Design the arm that joins a floor-mounted slewing ring to the column of an X-ray stand. Datum: slewing axis, top face of the ring; x runs to the column.

- Ring: twelve M12 on a 402 mm circle, the first at 15°.
- Column joint at x = 600, seat 68 mm up: 210 mm hub face, 140 mm spigot 4 mm long. Ten M10x85 enter from below on a 184 mm circle, every 30° except at 0° and 180°, with 20 mm of arm under their heads.
- Swivel drive 296 mm from the axis at 18°, seat 68 mm up: 110 mm flange, 50 mm snout down to the datum, four M8 on a 94 mm circle, at 55°, 125°, 235° and 305° from x.
- A cable bundle of about 40 mm comes up at the slewing axis, dips below the arm and rises through the column joint. It is tied to an M6 post at x = 340, y = -28, 30 mm up.
- A cover is screwed on 30 mm up with three M5 on a 404 mm circle, at 120°, 180° and 240°.
- A sleeve round the column joint stands on two M4 standoffs, which screw in 125 mm from the joint's axis at ±75°, 11 mm up.
- Load at the joint: 4.9 kN down and 2.5 kNm in any direction.
- Fluids on the floor. 300 a year.

Two bearing seats, a drive pad and a cable way in one stiff piece suit a casting, and 300 a year suits sand moulds. Ductile iron takes the bending and damps better than steel.

A 440 mm disc, 30 mm thick, sits on the ring. Two beams, each 54 mm wide and 63 mm high, run to a 250 mm boss. A 25 mm web joins them as far as x = 400. Beyond it only the beams carry: the moment there is 4.9 x 0.2 + 2.5 = 3.5 kNm, which gives about 50 MPa.

The gap between the beams lets the cables dip. A 64 mm slot then leads them into the boss from the side, where the bolt circle has no screw.

Column seat, drive pad and beam tops share one height, so milling two parallel planes finishes all the faces. Walls have 1.5° draft from a parting 5 mm above the underside. Deep counterbores bring the M10 heads up to 20 mm under the seat.

The model, in CadQuery:

```python
"""Swivel arm. z = 0 is the floor, 52 mm below the top face of the ring."""

import math
import cadquery as cq

ARM_LENGTH = 600
PITCH = {4: 0.7, 5: 0.8, 6: 1, 8: 1.25}
CLEARANCE = {10: 11, 12: 13.5}
COUNTERBORE = {10: 18, 12: 20}
CAST_DRAFT = 1.5
FIXTURE_D = 7
MODULE = 4
SLEW_TEETH = 130
PINION_TEETH = 18
PINION_ANGLE = 18
SNOUT_D = 50
ARM_UNDER, ARM_PARTING, ARM_DECK, ARM_TOP = 52, 57, 82, 120
ARM_DISC_D, ARM_EYE_D, ARM_BOSS_D, ARM_PAD_D, ARM_SLOT = 440, 200, 250, 116, 64
# x from, x to, y from, y to, corner radius at the disc, corner radius at the column
ARM_WEB = (110, 400, -122, 122, 10, 10)
ARM_BEAM = (115, 600, 66, 120, 12, 6)
LOWER_SLEEVE_R = 160
SLEEVE_SPOTS = (-75, 75)
SLEEVE_T = 2
SLEEVE_STANDOFF = 33
HUB_PILOT = 140


def turn(radius, angle):
    return radius * math.cos(math.radians(angle)), radius * math.sin(math.radians(angle))


def slope(angle):
    return math.tan(math.radians(angle))


def circle_of(diameter, angles):
    return [turn(diameter / 2, a) for a in angles]


def level(z, x=0, y=0):
    return cq.Workplane("XY", origin=(x, y, z))


def tapered(sizes, height, draft):
    """A block with rounded corners that stands on the parting plane and leans in."""
    x0, x1, y0, y1, near, far = sizes
    sketch = (
        cq.Sketch()
        .rect(x1 - x0, y1 - y0)
        .vertices("<X").fillet(near)
        .reset()
        .vertices(">X").fillet(far)
        .reset()
    )
    return (
        level(ARM_PARTING, (x0 + x1) / 2, (y0 + y1) / 2)
        .placeSketch(sketch)
        .extrude(height, taper=draft)
    )


def ring(bore, outside, x, height):
    levels = [(abs(z - ARM_PARTING) * slope(CAST_DRAFT), z) for z in (ARM_UNDER, ARM_PARTING, height)]
    section = [(outside / 2 - lean, z) for lean, z in levels] + [(bore / 2 + lean, z) for lean, z in levels[::-1]]
    return cq.Workplane("XZ", origin=(x, 0, 0)).polyline(section).close().revolve(360, (0, 0, 0), (0, 1, 0))


def tapped_hole(size, length):
    """Blind with the tap drill's run-out. The mouth is at the origin."""
    r, pitch = size / 2, PITCH[size]
    core, tapped, drilled = r - pitch / 2, -length - 1.5 * pitch, -length - 3.5 * pitch
    profile = [(0, 0.5), (r, 0.5), (r, tapped), (core, tapped), (core, drilled), (0, drilled - 0.6 * core)]
    return cq.Workplane("XZ").polyline(profile).close().revolve(360, (0, 0, 0), (0, 1, 0)).val()


PINION_AT = turn(MODULE * (SLEW_TEETH + PINION_TEETH) / 2, PINION_ANGLE)
INNER_RING_SPOTS = circle_of(184, [s * a for s in (1, -1) for a in range(30, 180, 30)])

# A disc on the slewing ring, two beams with the cable way between them, and the boss under the column.
rise = ARM_TOP - ARM_PARTING
beam = tapered(ARM_BEAM, rise, CAST_DRAFT)
pinion_pad = level(ARM_PARTING, *PINION_AT).circle(ARM_PAD_D / 2).extrude(rise, taper=CAST_DRAFT)
way = tapered((440, ARM_LENGTH, -ARM_SLOT / 2, ARM_SLOT / 2, 8, 8), rise + 1, -CAST_DRAFT)

body = (
    ring(ARM_EYE_D, ARM_DISC_D, 0, ARM_DECK)
    .union(ring(HUB_PILOT - 10, ARM_BOSS_D, ARM_LENGTH, ARM_TOP))
    .union(tapered(ARM_WEB, ARM_DECK - ARM_PARTING, CAST_DRAFT))
    .union(beam)
    .union(beam.mirror("XZ"))
    .union(pinion_pad)
    .cut(way)
    .cut(way.mirror("XY", (0, 0, ARM_PARTING)))
)

# Hub pilot and pinion snout
body = body.cut(level(ARM_TOP - 6, ARM_LENGTH).circle(HUB_PILOT / 2).extrude(7))
body = body.cut(level(ARM_UNDER - 1, *PINION_AT).circle(SNOUT_D / 2).extrude(ARM_TOP - ARM_UNDER + 2))

# Slewing ring bolts, with their heads sunk from above
slew_seats = level(ARM_UNDER + 17).polarArray(402 / 2, 15, 360, 12)
body = body.cut(slew_seats.circle(CLEARANCE[12] / 2).extrude(-17.5))
body = body.cut(slew_seats.circle(COUNTERBORE[12] / 2).extrude(16))

# Hub bolts, with their heads sunk from below
hub_seats = level(ARM_TOP - 20, ARM_LENGTH).pushPoints(INNER_RING_SPOTS)
body = body.cut(hub_seats.circle(CLEARANCE[10] / 2).extrude(21))
body = body.cut(hub_seats.circle(COUNTERBORE[10] / 2).extrude(-51))

# Fixture holes
fixture_spots = [(x, y) for x in (240, 385) for y in (-50, 15)]
body = body.cut(
    level(ARM_UNDER - 1).pushPoints(fixture_spots).circle(FIXTURE_D / 2).extrude(ARM_TOP - ARM_UNDER + 2)
)

# Tapped holes for the swivel drive, the base cover and the arm post
for size, length, z, spots in (
    (8, 15, ARM_TOP, [(PINION_AT[0] + x, PINION_AT[1] + y) for x, y in circle_of(94, (55, 125, 235, 305))]),
    (5, 8, ARM_DECK, circle_of(404, (120, 180, 240))),
    (6, 10, ARM_DECK, [(340, -28)]),
):
    tool = tapped_hole(size, length)
    for x, y in spots:
        body = body.cut(cq.Workplane(obj=tool.moved(cq.Location((x, y, z)))))

# Tapped holes for the sleeve standoffs, square to the side of the boss
for angle in SLEEVE_SPOTS:
    x, y = turn(LOWER_SLEEVE_R - SLEEVE_T - SLEEVE_STANDOFF - 0.05, angle)
    place = cq.Plane(origin=(ARM_LENGTH + x, y, 63), xDir=(0, 0, 1), normal=(*turn(1, angle), 0))
    body = body.cut(cq.Workplane(obj=tapped_hole(4, 6).moved(cq.Location(place))))

result = body
```
